Lid of a robotic mower's sealed electronics tub; it also carries the floating body. 20,000 a year, outdoors, IP44. Datum: ground under the rear axle, nose toward −y, z up; mm.
- Tub rim at z 165, half outline (122,134) (186,82) (186,-56) (138,-84) (138,-208) (186,-234) (186,-322) (126,-348) (110,-424) (78,-444), corners R18. Outside it runs a groove 5.1 wide and 6 deep with a 5 mm foam cord.
- Rim fixing points, both sides: (62,145.5) (161.3,116.9) (174,-76.3) (149.5,-110) (149.5,-134) (149.5,-188) (197.5,-278) (130,-384.6) (44,-455.5).
- Four post pivots: (±128,-272,186) and (±118,62,222). Posts hang 34 below, are 13.6 across at 29 below, swing 12° and end in magnets, read from inside.
- Body pushes on the posts: 140 N in all.
- Inside: main board to z 196 at y 112; height drive to z 219 at y −153; radio board at z 250, y −150.
- On top: antenna at y −150; console over a 57 × 79 opening centred at y 8; a grommet for the antenna's lead at (0,-104) and a membrane vent at (0,-262), each sealing a 12 mm hole; a rubber bellows round each front post, its hem stretched over a collar 84 across.

The lid must seal a long, waisted rim and stay flat, so it is moulded in PC-ABS, which is tough and warps little. Walls are 3.5 mm.

The roof rises only where something stands under it: z 183 over the front, 219 over the main board, and 262 over the height drive and radio. That leaves the body room to move. Each step has rounded shoulders and draft, and every opening faces up or down, so the mould needs no slides.

A tongue 2.5 mm deep under the rim presses the 5 mm cord to 3.5 mm, a squeeze of 30%. Eighteen screws hold the rim down outside the cord, so their holes need no seals.

Each post hangs in a closed well. At 12° its widest part sweeps to 12.7 mm from the axis; the well's radius is 13.4 mm at the floor and grows upward. The floor is 2.5 mm thick, and the sensor reads the magnet through it, so nothing pierces the seal there. Ribs stiffen the wide front roof. Four more back the main board. They end at z 216, 0.5 mm inside the roof: at 218 their upper ends would break through the rounded rear shoulder of the 219 step and stand 0.5 mm proud.

The model, in CadQuery:

```python
"""Upper chassis."""

import math
import cadquery as cq

WALL = 3
DRAFT = 1.5
TALL_DRAFT = 0.7
COVE, RIB_COVE, EDGE_R = 1.8, 1.2, 5  # radii in the chassis' inside corners, at the roots of ribs and thinner walls, and on the chassis' outside corners
PILOT_SMALL = 2.8
PILOT_FINE = 2.3
CLEAR = 4.6
TUB = [(122, 134), (186, 82), (186, -56), (138, -84), (138, -208), (186, -234), (186, -322), (126, -348), (110, -424), (78, -444)]
CASE = 3.5  # wall of tub and upper chassis
TUB_R = 18
RIM_Z = 165
LIP_W = 7.7
RIM_SCREWS = [(62, 145.5), (161.3, 116.9), (174, -76.3), (149.5, -188), (197.5, -278), (130, -384.6), (44, -455.5)]
BRUSH_SCREWS = [(149.5, -110), (149.5, -134)]
LID_Z, HUMP_Z, TURRET_Z = 183, 219, 262
HUMP = [(110, 126), (153, 94), (153, 28), (76, -30), (76, -290), (45, -318)]
TURRET = [(56, 76), (56, -198)]
GROMMET_HOLE = 12
ANTENNA_GROMMET = (0, -104)
BREATHER = (0, -262)
MAIN_Y = 112
RADIO_Y = -150
RADIO_Z = 250
RADIO_SCREW = (41, 33)
ANTENNA_Y = -150
ANTENNA_SCREW = 42
FRONT_POST, REAR_POST = (128, -272, LID_Z + WALL), (118, 62, HUMP_Z + WALL)  # middle of the pivot ball
POST_WELL_R = 13.7
POST_WELL_H = 37
POST_SCREW_R = 21
BELLOWS_R = 42
SENSOR_SCREW = 11
SENSOR_DROP = 47
CONSOLE = [(31, -34), (31, 50)]
CONSOLE_SCREWS = [(39, -40), (39, 56)]


def sides(half):
    """A left half and its mirror image."""
    return [*half, *[(-x, y) for x, y in reversed(half)]]


def ring(r, count, start=0, at=(0, 0)):
    return [(at[0] + r * math.cos(a), at[1] + r * math.sin(a)) for a in (math.radians(start + k * 360 / count) for k in range(count))]


def oblong(w, l, x=0, y=0):
    return [(x - w / 2, y - l / 2), (x + w / 2, y - l / 2), (x + w / 2, y + l / 2), (x - w / 2, y + l / 2)]


def lean(height, draft=DRAFT):
    return abs(height) * math.tan(math.radians(draft))


def plan(points, radius=0, z=0, grow=0):
    """A polygon with rounded corners at height z, grown outward by grow."""
    if sum(a[0] * b[1] - a[1] * b[0] for a, b in zip(points, points[1:] + points[:1])) < 0:
        points = points[::-1]
    spots, bends = [cq.Vector(x, y, z) for x, y in points], []
    for k, p in enumerate(spots):
        a = (p - spots[k - 1]).normalized()
        b = (spots[(k + 1) % len(spots)] - p).normalized()
        turn = math.atan2(a.cross(b).z, a.dot(b))
        p = p + cq.Vector(a.y + b.y, -a.x - b.x, 0) * (grow / (1 + a.dot(b)))
        if radius:
            r = max(radius + grow * math.copysign(1, turn), 0.3)
            t = r * math.tan(abs(turn) / 2)
            bends.append([p - a * t, p + (b - a).normalized() * (r / math.cos(turn / 2) - r), p + b * t])
        else:
            bends.append([p])
    edges = []
    for last, bend in zip(bends[-1:] + bends, bends):
        edges.append(cq.Edge.makeLine(last[-1], bend[0]))
        if len(bend) > 1:
            edges.append(cq.Edge.makeThreePointArc(*bend))
    return cq.Face.makeFromWires(cq.Wire.assembleEdges(edges))


def drafted(points, radius, root, tip, grow=0, draft=DRAFT):
    """A block that has its size at root and narrows toward tip."""
    block = cq.Solid.makeLoft(
        [plan(points, radius, root, grow).outerWire(), plan(points, radius, tip, grow - lean(tip - root, draft)).outerWire()],
        True,
    )
    if radius:
        return block
    return cq.Solid.makeSolid(cq.Shell.makeShell([cq.Face.makeFromWires(f.outerWire()) for f in block.Faces()]))  # all its sides are planes


def ribs(lines, t, tip, root, draft=TALL_DRAFT):
    """Ribs from point to point, t thick at their tips."""
    out = []
    for a, b in lines:
        n = cq.Vector(b[1] - a[1], a[0] - b[0], 0).normalized() * (t / 2)
        out.append(drafted([(p[0] + s * n.x, p[1] + s * n.y) for p, s in ((a, 1), (b, 1), (b, -1), (a, -1))], 0, root, tip, lean(tip - root, draft), draft))
    return out


def pegs(places, d, tip, root, draft=DRAFT):
    """Round bosses or core pins, d across at their tips."""
    (z0, r0), (z1, r1) = sorted([(tip, d / 2), (root, d / 2 + lean(tip - root, draft))])
    spots = [cq.Vector(p[0], p[1], z0) for p in places]
    if draft:
        return [cq.Solid.makeCone(r0, r1, z1 - z0, spot) for spot in spots]
    return [cq.Solid.makeCylinder(d / 2, z1 - z0, spot) for spot in spots]


def rods(places, d, z0, z1):
    return pegs(places, d, z0, z1, 0)


def pilots(places, d, mouth, end):
    """Cored holes, d across at their mouths."""
    return pegs(places, d - 2 * lean(end - mouth, TALL_DRAFT), end, mouth, TALL_DRAFT)


def group(*shapes):
    """All these solids, and lists of solids, on one workplane."""
    flat = [s for item in shapes for s in (item if isinstance(item, list) else [item])]
    return cq.Workplane("XY").newObject([solid for s in flat for solid in s.Solids()])


def corners(part):
    """The sharp inside corners of a solid."""
    first, found = {}, []
    for face in part.Faces():
        for edge in face.Edges():
            middle = edge.positionAt(0.5)
            normal = face.normalAt(middle).normalized()
            other = first.setdefault(middle.toTuple(), normal)
            # a step out of one face and into the other stays in the material only at an inside corner
            if normal.dot(other) < 0.8 and part.isInside(middle + (normal - other) * 0.01):
                found.append(edge)
    return found


def level(edges, *heights):
    """Those of the edges that lie flat at one of the heights."""
    return [e for e in edges if any(all(abs(e.positionAt(t).z - z) < 0.01 for t in (0, 0.5, 1)) for z in heights)]


def roots(part, *tips):
    """Its inside corners, but for those at the heights where the tips of ribs run into a wall."""
    return [e for e in corners(part) if not level([e], *tips)]


def rounded(solid, radius, *heights):
    """A block with its edges at these heights rounded."""
    return solid.fillet(radius, level(solid.Edges(), *heights))


def both(places):
    return [*places, *[(-p[0], *p[1:]) for p in places]]


def post_screws(post):
    return ring(POST_SCREW_R, 3, 90, post)


def radio_screws():
    return oblong(2 * RADIO_SCREW[0], 2 * RADIO_SCREW[1], 0, RADIO_Y)


def antenna_screws():
    return [(s * ANTENNA_SCREW, ANTENNA_Y) for s in (1, -1)]


def lid_levels(wall):
    """The three steps of the upper chassis, or of the room inside it, with their shoulders and feet rounded."""
    steps = ((TUB, TUB_R, RIM_Z, LID_Z, 3), (HUMP, 14, LID_Z - WALL, HUMP_Z, 2), (TURRET, 14, HUMP_Z - WALL, TURRET_Z, 2))
    shoulder, foot = (COVE, EDGE_R) if wall else (EDGE_R, COVE)
    blocks = []
    for k, (half, r, z0, z1, draft) in enumerate(steps):
        bottom = z0 - 1 if wall and k > 0 else z0
        blocks.append(rounded(drafted(sides(half), r, bottom, z1 - wall, -wall, draft), shoulder, z1 - wall))
    form = blocks[0].fuse(*blocks[1:]).Solids()[0]
    return form.fillet(foot, corners(form))


posts = both([FRONT_POST, REAR_POST])
ears = both(RIM_SCREWS + BRUSH_SCREWS)

collar = (
    cq.Workplane("XZ")
    .polyline([(BELLOWS_R - 2.4, -1), (BELLOWS_R + 0.1, -1), (BELLOWS_R - 0.1, 7), (BELLOWS_R - 2.1, 7)])
    .close()
    .revolve(360, (0, 0, 0), (0, 1, 0))
)
stiffeners = ribs([((-130, y), (130, y)) for y in (-364, -402)] + [((x, -322), (x, -442)) for x in (-40, 0, 40)], 2, LID_Z - 13, LID_Z - 1, DRAFT)

lid = (
    group(lid_levels(0))
    .union(group(drafted(sides(TUB), TUB_R, RIM_Z, RIM_Z + WALL, LIP_W)), clean=False)
    .union(group([collar.translate((x, y, LID_Z)).val() for x, y, _ in both([FRONT_POST])]), clean=False)  # collars for the bellows
    .cut(group(lid_levels(CASE).cut(*stiffeners)), clean=False)
    .union(group(*[pegs([(x, y)], 2 * POST_WELL_R + 4, z - POST_WELL_H - 2.5, z - WALL - 1, 0.6) for x, y, z in posts]), clean=False)
)
coves = [e for e in roots(lid.val(), LID_Z - 13) if e.geomType() != "CIRCLE" or abs(e.radius() - BELLOWS_R) > 0.5]  # but for the corner that a bellows' hem stands in
lid = lid.newObject(coves).fillet(RIB_COVE)

tongue = drafted(sides(TUB), TUB_R, RIM_Z, RIM_Z - 2.5, 3.9, 3).cut(drafted(sides(TUB), TUB_R, RIM_Z - 2.5, RIM_Z, 1.5, 3))
lid = (
    lid.union(group(pegs(ears, 10.4, RIM_Z + WALL, RIM_Z)), clean=False)
    .cut(group(rods(ears, CLEAR, RIM_Z, RIM_Z + WALL)), clean=False)
    .union(group(tongue), clean=False)  # the tongue that presses the cord
)

for x, y, z in posts:
    top, floor = z - WALL, z - POST_WELL_H
    sensor = [(x + s * SENSOR_SCREW, y) for s in (1, -1)]
    well = rounded(pegs([(x, y)], 2 * POST_WELL_R - 0.6, floor, top, 0.6)[0], RIB_COVE, floor)
    lid = lid.union(
        group(pegs(post_screws((x, y)), 7.4, top - 12, top - 1), pegs(sensor, 6, z - SENSOR_DROP, floor - 2)),
        clean=False,
    ).cut(
        group(well, pilots(post_screws((x, y)), PILOT_SMALL, top, top - 10), pilots(sensor, PILOT_FINE, z - SENSOR_DROP, floor - 1.5)),
        clean=False,
    )

roof_screws = both(CONSOLE_SCREWS) + antenna_screws()
console_hole = cq.Solid.extrudeLinear(plan(sides(CONSOLE), 8, TURRET_Z - 4, -2.5), cq.Vector(0, 0, 4))
lid = (
    lid.union(group(pegs(roof_screws, 7.4, TURRET_Z - 11.5, TURRET_Z - 1), pegs(radio_screws(), 6, RADIO_Z, TURRET_Z - 1)), clean=False)
    .cut(group(pilots(roof_screws, PILOT_SMALL, TURRET_Z, TURRET_Z - 9.5), pilots(radio_screws(), PILOT_FINE, RADIO_Z, TURRET_Z - CASE)), clean=False)
    .cut(
        group(
            console_hole,
            rods([ANTENNA_GROMMET], GROMMET_HOLE, TURRET_Z - 4, TURRET_Z),
            rods([BREATHER], GROMMET_HOLE, HUMP_Z - 4, HUMP_Z),
        ),
        clean=False,
    )
)

lead_in = (
    cq.Workplane("YZ", origin=(-80, 0, 0))
    .polyline([(MAIN_Y, LID_Z - 15), (MAIN_Y + 8, LID_Z - 15), (MAIN_Y, LID_Z + 1)])
    .close()
    .extrude(160)
)
board_ribs = ribs([((x, MAIN_Y + 1.3), (x, HUMP[0][1] - 3)) for x in (-70.5, -16, 28, 70.5)], 1.6, LID_Z - 14, HUMP_Z - WALL)
lid = lid.union(group([rib.cut(lead_in.val()) for rib in board_ribs]), clean=False)  # back the main board between its sockets, and end below the roof's rounded shoulder

result = lid
```
